- Closes the gap beside a motor cap where a drive belt leaves it, on the outside of a powered arm support.
- Datum: the motor's axis, and the cap's flat top at z = 0. The belt runs towards −x.
- The motor cap is 73 mm across, with a 2.5 mm bevel round its top edge. It gets warm, since it is screwed to the housing that takes the motor's heat.
- The cap has two holes for M2 screws at x = −16.5, y = ±11.
- The plastic cover next to it has an opening 31.8 mm wide, which starts at x = −48.4.
- The belt's upper edge is at z = −13.9 and must stay clear.
- It carries no working load, but is knocked against pipes and wiped down.
- 400 a year.

The tab has to lie on the cap and also reach down beside it, so that no open slot shows above the belt. It is milled from 6061 in one piece. Heat from the cap doesn't harm it.

The top is a plate 35 × 31 mm and 1.5 mm thick, with a 1 mm bevel so that it slides off pipes. In the cover's opening it has 0.4 mm at each side.

Beyond the cap's edge a skirt reaches down 10 mm and ends 3.9 mm above the belt. Its inner side is cut to a radius of 36.7 mm, which leaves 0.2 mm to the cap. A pocket hollows the skirt to a 3 mm front wall and 2 mm sides, and saves weight. It is 6.8 mm long, measured from the front wall, which leaves a wall of 1.5 mm towards the cap at its thinnest. A pocket 10 mm long would break through the inner side, by 1.7 mm in the middle and over a width of about 22 mm. That would leave two feather edges, and dirt could pass along the cap's bevel into the pocket and down to the belt.

The two screws sit at the end over the cap, the only place with metal beneath. They are 22 mm apart, which keeps the tab from turning.

The part in build123d (millimetres):

```python
"""Cap tab. Here the motor's axis stands at x = 155 and the cap's flat top lies at z = 54; the brief counts from these."""

import math
from build123d import *

MOTOR_X = 155
CAP_R = 36.5
CAP_Z = (31, 54)
TAB_X, TAB_W, TAB_T, TAB_EDGE, TAB_LOW, TAB_SCREW = (107, 142), 31, 1.5, 1, 44, (138.5, 11)
CLEAR = {2: 2.4, 2.5: 2.9, 3: 3.4, 4: 4.5, 5: 5.5}


def level(z):
    return Plane.XY.offset(z)


def spun(profile):
    """The solid that a closed profile of (radius, z) sweeps about Z."""
    return Solid.revolve(Face(Wire.make_polygon([(r, 0, z) for r, z in profile])), 360, Axis.Z)


def hole(*steps, point=False, lead=0.0):
    """Cuts a stepped hole down from each current location; steps are (diameter, depth)."""
    r = steps[0][0] / 2
    profile, top = [(0, 0)] + ([(r + lead, 0)] if lead else []), lead
    for d, depth in steps:
        profile += [(d / 2, -top), (d / 2, -depth)]
        top = depth
    add(spun(profile + [(0, -top - point * steps[-1][0] / 2 * math.tan(math.radians(20)))]), mode=Mode.SUBTRACT)


CUTTER_R = 3.2  # left by the 6 mm end mill
MOTOR = (MOTOR_X, 0)
TAB_SCREWS = [(TAB_SCREW[0], s * TAB_SCREW[1]) for s in (-1, 1)]

(x0, x1), top = TAB_X, CAP_Z[1]
with BuildPart() as tab:
    with BuildSketch(level(top)):
        with Locations((x0, 0)):
            RectangleRounded(x1 - x0, TAB_W, 1.5, align=(Align.MIN, Align.CENTER))
    extrude(amount=TAB_T)
    chamfer(tab.edges().group_by(Axis.Z)[-1], TAB_EDGE)
    with BuildSketch(level(TAB_LOW)):
        with Locations((x0, 0)):
            RectangleRounded(x1 - x0, TAB_W, 1.5, align=(Align.MIN, Align.CENTER))
        with Locations(MOTOR):
            Circle(CAP_R + 0.2, mode=Mode.SUBTRACT)
        with Locations((x0 + 3, 0)):  # the pocket leaves a wall of 1.5 towards the cap
            RectangleRounded(6.8, TAB_W - 4, CUTTER_R, align=(Align.MIN, Align.CENTER), mode=Mode.SUBTRACT)
    extrude(amount=top - TAB_LOW)
    with Locations([(x, y, top + TAB_T) for x, y in TAB_SCREWS]):
        hole((CLEAR[2], TAB_T))

result = tab.part
```
